- Core of a toy fish's mouth. It caps the leg, ties it to the neck shaft behind, and carries both lips.
- Datum: the top end of the leg, an upright cross axle, 4.76 mm over its tips, with arms 1.8 mm wide. The piece below it on the leg ends 11.9 mm down.
- Neck: the same axle, upright, 16 mm behind. It passes through, with room from 3.9 mm below the datum to 4.3 mm above.
- Lip axles: the same section, lying across, 8 mm behind the leg; one 3.8 mm below the datum, one 4.2 mm above. The upper is turned 9 degrees, so that its lip opens to the front.
- Each lip straddles the block with a fork 8.2 mm wide, whose floor lies 12.8 mm ahead of the lip's axle. The lips' inner faces lie 3.4 mm from their axles, and the gap between them should look closed from the front. Two round mouth corners close its sides: 6.7 mm across, with their middles 8 mm to each side of the leg.
- It must grip all four axles, yet release by hand.
- Load: about 30 N fore and aft between leg and neck.
- 100,000 a year.

Four axles in two directions, gripped and released by hand, call for a springy moulded piece, so it is ABS. The mould parts at mid width, and slides form the two upright holes.

The block is 7.8 mm wide, which leaves 0.2 mm each side in the lips' forks. The leg's socket is 11.8 mm deep, so the leg bottoms. Its two ribs stand near the mouth, and the mould halves form windows behind them.

The lip axles sit in a lobe behind the column. One slot joins their holes, so that the walls spring; the price is that a large axle in one hole loosens a small one in the other. A web 6 mm high and 3.6 mm wide ties the lobe to the column, and stops short of the ribs so that the lobe can still give. The lobe runs on into the neck's collar.

A tongue fills the middle of the gape, 0.3 mm clear of the lower lip and 0.25 mm clear of the upper. Pockets core the column above the leg and the lobe, against sink.

The part in CadQuery (millimetres):

```python
"""Mouth block. Drawn from the side, about the mouth of the leg's socket, 11.8 mm below the leg's top end: x runs back and y up."""

from math import cos, radians, sin, sqrt, tan
import cadquery as cq

MODULE, PLAY = 8, 0.2
BEAM_W = 7.4
BEAM_T = MODULE - PLAY
AXLE_D = 4.76
ARM = 1.8
LEAD_IN, ROOT_R, WALL, DRAFT = 0.4, 0.4, 1.3, 0.6
EASE = 0.12
GRIP = 0.08
LAND = 2.4
RIB_W = 1
RIB_BACK = 1
SHORT_LAND = 1.4                                     # ribs at the free end of a ring
OPEN = 4.6
HEADED = HINGE, COLLAR_HINGE = 2.75, 3.4             # how far a slot reaches that ends at a thin wall, in a curved head
HEAD_W, HEAD_ARC = 0.9, 30                           # that head: its width, and degrees to each side
DEEP_SLOT = (2.62, 2.62)                             # in a deep socket, whose draft widens it
POST_Y = -24
POST_Z = 14.5
BELLY_Z = 30.5
NECK_Y = POST_Y + 2 * MODULE
JAW_Z = BELLY_Z + 1.5 * MODULE
NAPE_Z = BELLY_Z + 2 * MODULE
GAPE = 9
LONG_L = 4 * MODULE - PLAY
SNOUT_Z, THROAT_D, THROAT_H, TONGUE_L, TONGUE_GAP = 56.4, 7.3, 5, 8, 0.3
POST_SOCKET = POST_Z + LONG_L - BELLY_Z - MODULE / 2
LOBE_WEB, LOBE_BLEND = (6, 3.6), 0.8                 # the web, high and wide, stops short of the ribs, so that the lobe springs
LIP_IN = 3.4


def cross(height):
    """Cutter of that height for the hole of the cross axle."""
    arm = ARM + EASE
    return (
        cq.Workplane().rect(MODULE, arm).extrude(height)
        .union(cq.Workplane().rect(arm, MODULE).extrude(height))
        .edges("|Z").edges(cq.selectors.BoxSelector((-ARM, -ARM, -1), (ARM, ARM, height + 1)))
        .fillet(ROOT_R - EASE / 2)
        .intersect(cq.Workplane().circle((AXLE_D + EASE) / 2).extrude(height))
    )


def relief(slot, height):
    """Cutter of that height for a socket's slot, which reaches so far to -x and +x. A curved head leaves a long, even hinge with no corner in it."""
    ends = [reach - HEAD_W / 2 if reach in HEADED else reach for reach in slot]
    cutter = (
        cq.Workplane().center((ends[1] - ends[0]) / 2, 0)
        .rect(sum(ends), ARM + EASE).extrude(height)
        .edges("|Z").fillet(0.5)
    )
    for side, reach, end in zip((-1, 1), slot, ends):
        if reach in HEADED:
            radius = min(reach, HINGE) - HEAD_W / 2
            inner, outer = radius - HEAD_W / 2, radius + HEAD_W / 2

            def at(r, angle):
                return side * (end - radius + r * cos(radians(angle))), r * sin(radians(angle))

            head = (
                cq.Workplane().moveTo(*at(outer, -HEAD_ARC))
                .threePointArc(at(outer, 0), at(outer, HEAD_ARC))
                .tangentArcPoint(at(inner, HEAD_ARC), relative=False)
                .threePointArc(at(inner, 0), at(inner, -HEAD_ARC))
                .tangentArcPoint(at(outer, -HEAD_ARC), relative=False)
                .close().extrude(height)
            )
            cutter = cutter.union(head)
    return cutter


def socket(depth=None, slot=(HINGE, HINGE), window=False, land=LAND):
    """Cutter for the socket of an axle, along z from its floor; with no depth, for a hole that runs through both ways.
    The ribs stand at +-y on a straight land, and the mouth is drafted. slot: its reach to -x and +x;
    window: the ribs stand near the mouth, and the mould forms their backs through the wall."""
    land = land if depth else land / 2
    cutter = cross(land).union(relief(slot, land))

    rise = (depth or MODULE) - land
    section = cutter.faces(">Z").wires().val()
    mouth = section.offset2D(rise * tan(radians(DRAFT)), "intersection")[0].moved(cq.Location((0, 0, rise)))
    cutter = cutter.union(cq.Workplane(obj=cq.Solid.makeLoft([section, mouth])))

    rib_top = depth - RIB_BACK if window else land
    ribs = (
        cq.Workplane().rect(RIB_W, AXLE_D + WALL).extrude(rib_top)
        .cut(cq.Workplane().circle((AXLE_D - GRIP) / 2).extrude(rib_top))
    )
    cutter = cutter.cut(ribs)
    if window:
        cutter = cutter.union(
            cq.Workplane().box(RIB_W, MODULE, depth - RIB_BACK - LAND, centered=(True, True, False))
        )
    if not depth:
        cutter = cutter.mirror("XY", union=True)
    return cutter


def cross_hole(slot):
    """Cutter for a cross hole right through, about its middle."""
    return socket(slot=slot)


def pockets(length=None):
    """Cutter that cores a beam from both faces: of that length, or waisted to go between two holes."""
    face = cq.Workplane("XY", origin=(0, 0, BEAM_T / 2))
    width = BEAM_W - 2 * WALL
    if length:
        profile = face.placeSketch(cq.Sketch().rect(length, width).vertices().fillet(1))
    else:
        r = BEAM_W / 2 - PLAY
        waist, end = MODULE / 2 - r, MODULE / 2 - sqrt(r**2 - (width / 2) ** 2)
        profile = (
            face.moveTo(-end, -width / 2).lineTo(end, -width / 2)
            .threePointArc((waist, 0), (end, width / 2))
            .lineTo(-end, width / 2)
            .threePointArc((-waist, 0), (-end, -width / 2))
            .close()
        )
    return profile.extrude((WALL - BEAM_T) / 2, taper=1).mirror("XY", union=True)


def drafted(profile):
    """Beam of that profile, drafted both ways from its middle."""
    return profile.extrude(BEAM_T / 2, taper=DRAFT).mirror("XY", union=True)


base = BELLY_Z + MODULE / 2
jaw, top, neck = JAW_Z - base, SNOUT_Z - base, (NECK_Y - POST_Y, NAPE_Z - base)
half = BEAM_W / 2

block = drafted(
    cq.Workplane().moveTo(-half, THROAT_H).lineTo(half, THROAT_H).lineTo(half, top)
    .threePointArc((0, top + half), (-half, top)).close()
)

# lobe for the lips' axles, blended into the collar for the neck axle
back, low, high = neck[0] + half, neck[1] - BEAM_T / 2, neck[1] + BEAM_T / 2
drop = jaw - (low - LOBE_BLEND)
run = sqrt((half + LOBE_BLEND) ** 2 - drop**2)
share = half / (half + LOBE_BLEND)
block = block.union(drafted(
    cq.Workplane().moveTo(back, low).lineTo(back, high).lineTo(MODULE + run, high)
    .tangentArcPoint((MODULE + share * run, jaw + MODULE + share * drop), relative=False)
    .threePointArc((MODULE, jaw + MODULE + half), (MODULE - half, jaw + MODULE))
    .lineTo(MODULE - half, jaw)
    .threePointArc((MODULE, jaw - half), (MODULE + share * run, jaw - share * drop))
    .tangentArcPoint((MODULE + run, low), relative=False)
    .close()
))
block = block.union(
    cq.Workplane().box(MODULE / 2, *LOBE_WEB).translate((MODULE / 2, jaw + MODULE / 2, 0))
)

# tongue, which fills the gape between the lips
low, high, rise, root = jaw + LIP_IN + TONGUE_GAP, jaw + MODULE - LIP_IN - TONGUE_GAP, tan(radians(GAPE)), BEAM_W / 2 - LEAD_IN
block = block.union(drafted(
    cq.Workplane().polyline([
        (-TONGUE_L, low),
        (-root, low),
        (-root, high + (MODULE + root) * rise),
        (-TONGUE_L, high + (MODULE + TONGUE_L) * rise),
    ]).close()
))

# throat
block = block.union(cq.Workplane("XZ").circle(THROAT_D / 2).extrude(-THROAT_H - WALL))

hole = cross_hole(slot=(OPEN, HINGE))
for y, turn in ((jaw, -90), (jaw + MODULE, 90 - GAPE)):
    block = block.cut(hole.rotate((0, 0, 0), (0, 0, 1), turn).translate((MODULE, y, 0)))
block = block.cut(
    pockets().rotate((0, 0, 0), (0, 0, 1), 90).translate((MODULE, jaw + MODULE / 2, 0))
)
solid = top + BEAM_W / 2 - POST_SOCKET
block = block.cut(
    pockets(solid - 3 * WALL).rotate((0, 0, 0), (0, 0, 1), 90).translate((0, POST_SOCKET + solid / 2, 0))
)
block = block.cut(
    socket(POST_SOCKET, slot=DEEP_SLOT, window=True)
    .rotate((0, 0, 0), (1, 0, 0), 90).translate((0, POST_SOCKET, 0))
)
block = block.cut(
    socket(MODULE, slot=(COLLAR_HINGE, HINGE), land=SHORT_LAND)
    .rotate((0, 0, 0), (1, 0, 0), 90).translate((neck[0], neck[1] + BEAM_T / 2, 0))
)

result = block
```
